Keeps a drive pinion on the end of a gearbox shaft that points straight down. If it lets go, the carriage loses its drive.

- Shaft: 40 mm, with an M16 thread in its end. The end stands 1 mm inside the pinion's face.
- Pinion: bore 40 mm, with a keyway that reaches 23.3 mm from the axis. It is pushed up against a shoulder on the shaft.
- An M16 cap screw, head 24 mm across, is drawn up to about 40 kN so that it stays tight as the drive reverses.
- Free height below the pinion: 90 mm near the axis. From 42 mm off the axis, on the rack's side, the flanges that join the track's beds pass 22 mm below the pinion, so disc and screw head must stay within that radius.
- Dust and a film of oil.
- One per machine, 25 a year.

The screw's pull has to reach the pinion and not the shaft. Because the shaft ends 1 mm inside, a plain flat disc bears on the pinion alone and no step is needed.

A diameter of 56 mm reaches almost 4 mm past the keyway's corners, so the disc has an unbroken ring to press on. The bore is 17.5 mm for M16.

Thickness follows from bending. The pinion's face pushes at a mean radius of about 24 mm and the screw's head at about 10.4. Across a diameter the moment is 40,000 / π × 13.6 = 173 N·m, and a section of 38.5 × 10 mm takes it with 270 MPa. That suits C45 bar and would be too much for mild steel. At 25 a year it is turned and parted off, with chamfered edges.

The part in build123d (millimetres):

```python
"""Pinion washer."""

import math
from dataclasses import dataclass
from build123d import *

X, Y, Z = Vector(1, 0, 0), Vector(0, 1, 0), Vector(0, 0, 1)
CUT = Mode.SUBTRACT
DRILL_POINT = 0.3
LEAD_SLOPE = math.tan(math.radians(30))


def facing(way, x=0, y=0, z=0, across=None):
    """The plane through a point that looks along way."""
    return Plane((x, y, z), x_dir=across or (Y if abs(way.X) > 0.9 else X), z_dir=way)


def square(x0, x1, y0, y1):
    return [(x0, y0), (x1, y0), (x1, y1), (x0, y1)]


@dataclass
class Turned:
    """A turned piece from z = 0 up. Steps are (d, length) or (d, d at the far end, length); grooves, and recesses in the bore (z, width, root d); threads (d, z0, z1); keys (d, z, length)."""
    outer: list
    inner: list = ()
    grooves: list = ()
    threads: list = ()
    keys: list = ()
    edge: float = 0.5
    recesses: list = ()

    @property
    def length(self):
        return sum(step[-1] for step in self.outer)

    def span(self, k):
        start = sum(step[-1] for step in self.outer[:k])
        return start, start + self.outer[k][-1]

    def side(self, steps, out):
        """The (r, z) line of the outside (out 1) or of the bore (-1), every standing edge chamfered."""
        points, z = [], 0
        for k, step in enumerate(steps):
            r0, r1, top = step[0] / 2, step[-2] / 2, z + step[-1]
            drops = (out * (r0 - steps[k - 1][-2] / 2) if k else 99, out * (r1 - steps[k + 1][0] / 2) if k + 1 < len(steps) else 99)
            a, b = (self.edge if drop > self.edge + 0.3 and r0 == r1 else 0 for drop in drops)
            points += [(r0 - out * a, z), (r0, z + a), (r1, top - b), (r1 - out * b, top)]
            z = top
        return list(dict.fromkeys(points))

    @property
    def profile(self):
        bore, depth = self.side(self.inner, -1), sum(step[-1] for step in self.inner)
        if depth < self.length:
            bore = [*bore[:-2], *[(r, depth) for r, _ in bore[-2:-1]], (0, depth), (0, self.length)]
        return self.side(self.outer, 1) + bore[::-1]


MIDDLE = [(0, 0)]
KEYS = {14: (5, 5, 3), 19: (6, 6, 3.5), 20: (6, 6, 3.5), 28: (5, 5, 3), 32: (10, 8, 5), 40: (12, 8, 5), 50: (14, 9, 5.5)}  # DIN 6885: width, height, depth in the shaft; the key for 28 is smaller than the standard's
PINION_WASHER = Turned([(56, 10)], [(17.5, 10)])


def spin(profile, face=Plane.XY, mode=Mode.ADD):
    """Revolves a profile of (r, z) about the face's normal."""
    with BuildSketch(Plane(face.origin, x_dir=face.x_dir, z_dir=-face.y_dir)) as half:
        Polygon(*profile, align=None)
    revolve(half.sketch, Axis(face.origin, face.z_dir), mode=mode)


def disc(d, z0, z1, face=Plane.XY, spots=MIDDLE, mode=Mode.ADD):
    with Locations(*[face.location * Pos(u, v, (z0 + z1) / 2) for u, v in spots]):
        Cylinder(d / 2, abs(z1 - z0), mode=mode)


def prism(sketch, z0, z1, face=Plane.XY, mode=Mode.ADD):
    extrude(face.offset(z0) * sketch, z1 - z0, dir=face.z_dir, mode=mode)


def hole_profile(h):
    r = h.d / 2
    if h.kind in ("through", "dowel", "nut", "flat", "pocket", "bore"):
        return [(0, 0), *dict.fromkeys([(r + h.lead * LEAD_SLOPE, 0), (r, -h.lead)]), (r, -h.depth), (0, -h.depth)]
    d, end = {"tap": (h.core, h.depth + 2 * h.pitch), "ream": (h.d - 0.4, h.depth + 1), "blind": (h.d, h.depth), "pin": (h.d, h.depth)}[h.kind]
    return [(0, 0), (r, 0), *dict.fromkeys([(r, -h.depth), (d / 2, -h.depth), (d / 2, -end)]), (0, -end - DRILL_POINT * d)]


def drill(*patterns):
    tools = []
    for holes in patterns:
        bit = Solid.revolve(Face(Wire.make_polygon([(r, 0, z) for r, z in hole_profile(holes)])), 360, Axis.Z)
        tools += [bit.moved(place) for place in holes.places()]
    add(tools, mode=CUT)


def key(d, z, length, mode=Mode.ADD):
    """The key in a shaft of d, toward +x; cut, it is its seat."""
    w, h, deep = KEYS[d]
    with BuildSketch() as slot:
        SlotOverall(length, w)
    prism(slot.sketch, d / 2 - deep, d / 2 - deep + h, facing(X, z=z, across=Z), mode)


def make_turned(shape, *holes):
    with BuildPart() as piece:
        spin(shape.profile)
        for z, width, root in shape.grooves:
            spin(square(root / 2, root / 2 + 10, z, z + width), mode=CUT)
        for z, width, root in shape.recesses:
            disc(root, z, z + width, mode=CUT)
        for seat in shape.keys:
            key(*seat, CUT)
        for pattern in holes:
            drill(pattern)
    return piece.part


result = make_turned(PINION_WASHER)
```
